In a robot's wrist, a short shaft joins two equal mitre gears, and a 22 mm hose runs through it. Measure along the shaft from the first gear pair's apex; the second apex is at 175.
- Gears: bores splined for a shaft of module 1, 38 teeth, 20° and profile shift −0.5, lying from 42 to 54 from their own apex.
- Bearings: two of 40 × 62 × 12, angular contact, at 67 to 79 and 96 to 108. A ground shim, 2 mm thick, lies against the inner side of the second and sets their preload.
- Between each gear and its bearing stands a loose spacer, ground to set the gear.
- A nut with an M30 × 1 male thread, 8 mm long, enters each end, guides the hose and clamps gear, spacer and bearing.
- Gear positions shift by up to 0.5 mm in setting.
- Torque: 32 N m, 45 N m at peak.
- Yearly need: 300.

The bearings must slide on from both ends, so everything outside their seats has to be smaller. The splines measure 39 mm over their tips and pass under the 40 mm bearings. Between the seats is a 46 mm collar, from 79 to 94. The first bearing stands against it directly and the second through the 2 mm shim. When the end nuts clamp up, they pull both inner rings towards this collar.

Each end has 11 mm of spline outside and M30 × 1 inside. A neck behind each spline lets the hob run out. The bore between the threads is 29 mm, room for the hose.

The thinnest steel is between spline root and thread, 34.5 over 30 mm. At 45 N m it sees about 13 MPa in shear. I turn it from 42CrMo4, cut threads and splines, and grind both bearing seats in one holding, so that the two bearings share an axis.

The part in build123d (millimetres):

```python
"""Idler shaft."""

import math
from collections import namedtuple
from build123d import *

HAND_SIDE = 175
UP = (0, 0, 1)
EDGE = 0.5
TIGHT = 0.015
DRILL_POINT = 140
BACKLASH = 0.08
Turned = namedtuple("Turned", "outside inside grooves", defaults=((), ()))  # (diameter, z) outlines; grooves (from diameter, to diameter, z, z)
Teeth = namedtuple("Teeth", "module count start end backlash shift", defaults=(BACKLASH, 0))
Thread = namedtuple("Thread", "d pitch start end inside", defaults=(False,))  # cut on the lathe, from its free end


def sin(angle):
    return math.sin(math.radians(angle))


def cos(angle):
    return math.cos(math.radians(angle))


def polar(radius, angle):
    return radius * cos(angle), radius * sin(angle)


def steps(start, *lands):
    """The outline of a stepped shaft or bore from (diameter, end) pairs."""
    starts = [start, *(end for _, end in lands)]
    return [point for (d, end), z in zip(lands, starts) for point in ((d, z), (d, end))]


B6805 = (25, 37, 7)
B6908 = (40, 62, 12)
B71908 = (40, 62, 12)
B71910 = (50, 72, 12)
B71913 = (65, 90, 13)
SEAT_25, SEAT_40, SEAT_50, SEAT_65 = (size[0] + TIGHT for size in (B6805, B6908, B71910, B71913))  # m5
Mitre = namedtuple("Mitre", "module count face bore recess hub back")
SMALL_MITRE = Mitre(2, 35, 10, 37, 42, 60, 54)


def tip(teeth):
    return teeth.module * (teeth.count + 2 + 2 * teeth.shift)


J6_SPLINE = 38
SPLINE_L = 24
SPLINE_PLAY = 0.02


def spline(count, start, length=SPLINE_L):
    return Teeth(1, count, start, start + length, SPLINE_PLAY, -0.5)


def neck(teeth, seat_end):
    """Between a spline and the cone that leads on to the next bearing seat."""
    ends = (seat_end + 1, teeth.start) if seat_end < teeth.start else (teeth.end, seat_end - 1)
    return (tip(teeth) + 1, tip(teeth) - 5, *ends)


HOSE_BORE = 29
SHOULDER_40 = 44
SHIM_T = 2
INNER_FROM = 67
INNER_TO, IDLER_TO = INNER_FROM + B6908[2], HAND_SIDE - INNER_FROM
IDLER_COLLAR = IDLER_TO - B71908[2] - SHIM_T
NOSE_FROM, NOSE_L = SMALL_MITRE.recess + 2, 11
NOSE_SPLINE, NOSE_THREAD = spline(J6_SPLINE, NOSE_FROM, NOSE_L), Thread(30, 1, NOSE_FROM, NOSE_FROM + NOSE_L, True)
NOSE, NOSE_BORE, NOSE_NECK = (tip(NOSE_SPLINE), INNER_FROM), (NOSE_THREAD.d, NOSE_THREAD.end), neck(NOSE_SPLINE, INNER_FROM)
IDLER_SPLINE = spline(J6_SPLINE, HAND_SIDE - NOSE_SPLINE.end, NOSE_L)
IDLER_THREAD = NOSE_THREAD._replace(start=IDLER_SPLINE.end, end=IDLER_SPLINE.start)
IDLER = Turned(
    steps(NOSE_FROM, NOSE, (SEAT_40, INNER_TO), (SHOULDER_40 + 2, IDLER_COLLAR), (SEAT_40, IDLER_TO), (tip(IDLER_SPLINE), IDLER_SPLINE.end)),
    steps(NOSE_FROM, NOSE_BORE, (HOSE_BORE, IDLER_THREAD.end), (IDLER_THREAD.d, IDLER_THREAD.start)),
    [NOSE_NECK, neck(IDLER_SPLINE, IDLER_TO)],
)


def outline(points, plane=Plane.XY, corner=0):
    shape = Face(Wire.make_polygon([(x, y, 0) for x, y in points]))
    return plane * (shape.fillet_2d(corner, shape.vertices()) if corner else shape)


def drop(a, radius_a, b, radius_b, plane):
    """Two circles and their tangents."""
    way, spread = math.degrees(math.atan2(b[1] - a[1], b[0] - a[0])), math.degrees(math.acos((radius_a - radius_b) / math.dist(a, b)))
    big = [Vector(a) + Vector(polar(radius_a, way + angle)) for angle in (spread, 180, -spread)]
    small = [Vector(b) + Vector(polar(radius_b, way + angle)) for angle in (-spread, 0, spread)]
    return plane * Face(Wire([Edge.make_three_point_arc(*big), Edge.make_line(big[2], small[0]), Edge.make_three_point_arc(*small), Edge.make_line(small[2], big[0])]))


def chamfered(points):
    """A half section (diameter, z), drawn anticlockwise, with its square outside corners broken."""
    broken = []
    for before, point, after in zip(points[-1:] + points, points, points[1:] + points[:1]):
        u, v = Vector((point[0] - before[0]) / 2, point[1] - before[1]), Vector((after[0] - point[0]) / 2, after[1] - point[1])
        size = min(EDGE, 0.4 * u.length, 0.4 * v.length)
        if point[0] and size > 0.25 and u.normalized().cross(v.normalized()).Z > 0.999:
            broken += [(point[0] + 2 * size * w.X, point[1] + size * w.Y) for w in (-u.normalized(), v.normalized())]
        else:
            broken.append(point)
    return broken


def eased(outside):
    """A step too low for a chamfer becomes a short cone that leads a bearing on."""
    points = list(outside)
    for k, (a, b) in enumerate(zip(outside, outside[1:])):
        if a[1] == b[1] and abs(a[0] - b[0]) < 1.5:
            low = k if a[0] < b[0] else k + 1
            points[low] = (points[low][0], a[1] + (1 if low > k else -1))
    return points


def half_section(turned):
    low, high = turned.outside[0][1], turned.outside[-1][1]
    inside = list(turned.inside) or [(0, low)]
    return chamfered([*eased(turned.outside), *([(0, high)] if inside[-1][1] < high else []), *inside[::-1]])


def spin(points, plane=Plane.XY, mode=Mode.ADD, arc=360):
    """Revolves (diameter, height) points about the plane's z."""
    section = outline([(d / 2, h) for d, h in points], Plane(plane.origin, plane.x_dir, -plane.y_dir))
    return revolve(section, Axis(plane.origin, plane.z_dir), arc, mode=mode)


def band(inner, outer, start, end):
    return [(inner, start), (outer, start), (outer, end), (inner, end)]


def turn(turned):
    spin(half_section(turned))
    for groove in turned.grooves:
        spin(band(*groove), mode=Mode.SUBTRACT)


def point_length(d, angle=DRILL_POINT):
    return d / 2 / math.tan(math.radians(angle / 2))


def hole_shape(holes):
    lands = [(holes.bore, holes.bore_depth)] * bool(holes.bore) + [(holes.tap or holes.ream, holes.thread)] * bool(holes.thread) + [(holes.d, holes.depth)] * (holes.depth > max(holes.thread, holes.bore_depth))
    wall = steps(0, *lands)
    if holes.sink:
        wall = [(holes.sink + 2, -1), (wall[0][0], (holes.sink - wall[0][0]) / 2), *wall[1:]]
    floor = wall[-1][1] + (0 if holes.through or not holes.depth else point_length(holes.d, holes.point))
    return Solid.revolve(outline([(d / 2, -depth) for d, depth in [(0, wall[0][1]), *wall, (0, floor)]], Plane.XZ), 360, Axis.Z)


def spots(holes):
    return [holes.face.location * Pos(x, y) for x, y in holes.spots]


def drill(*patterns):
    add([place * hole_shape(holes) for holes in patterns for place in spots(holes)], mode=Mode.SUBTRACT)


def slot(*cuts):
    for cut in cuts:
        extrude(drop(cut.start, cut.width / 2, cut.end, cut.width / 2, cut.face), cut.depth, -cut.face.z_dir, mode=Mode.SUBTRACT)


def half_tooth(module, count, radius, backlash, shift=0):
    """Half of the angle that a 20 degree involute tooth takes at this radius."""
    pitch = module * count / 2
    press = math.acos(min(pitch * cos(20) / radius, 1))
    thickness = module * (math.pi / 2 + 2 * shift * math.tan(math.radians(20))) - backlash
    return math.degrees(thickness / (2 * pitch) + math.tan(math.radians(20)) - math.radians(20) - math.tan(press) + press)


def cut_teeth(teeth):
    """Spur teeth, with the middle of a tooth on +x."""
    pitch, step = teeth.module * teeth.count / 2, 360 / teeth.count
    root, top = (pitch + (rise + teeth.shift) * teeth.module for rise in (-1.25, 1.1))
    foot = max(root, pitch * cos(20))
    flank = [(r, half_tooth(teeth.module, teeth.count, r, teeth.backlash, teeth.shift)) for r in (foot, (foot + top) / 2, top)]
    left, right = [polar(r, a) for r, a in flank], [polar(r, step - a) for r, a in flank]
    floor = [polar(root, flank[0][1]), polar(root, step - flank[0][1])]
    straight = [(left[2], right[2]), floor] + [(floor[0], left[0]), (floor[1], right[0])] * (foot > root)
    gap = Face(Wire([Edge.make_three_point_arc(*left), Edge.make_three_point_arc(*right), *(Edge.make_line(a, b) for a, b in straight)]))
    extrude([Pos(0, 0, teeth.start) * Rot(0, 0, k * step) * gap for k in range(teeth.count)], teeth.end - teeth.start, UP, mode=Mode.SUBTRACT)


def turned_piece(turned, *patterns, slots=(), teeth=()):
    with BuildPart() as piece:
        turn(turned)
        slot(*slots)
        if patterns:
            drill(*patterns)
        for each in teeth:
            cut_teeth(each)
    return piece.part


result = turned_piece(IDLER, teeth=[NOSE_SPLINE, IDLER_SPLINE])
```
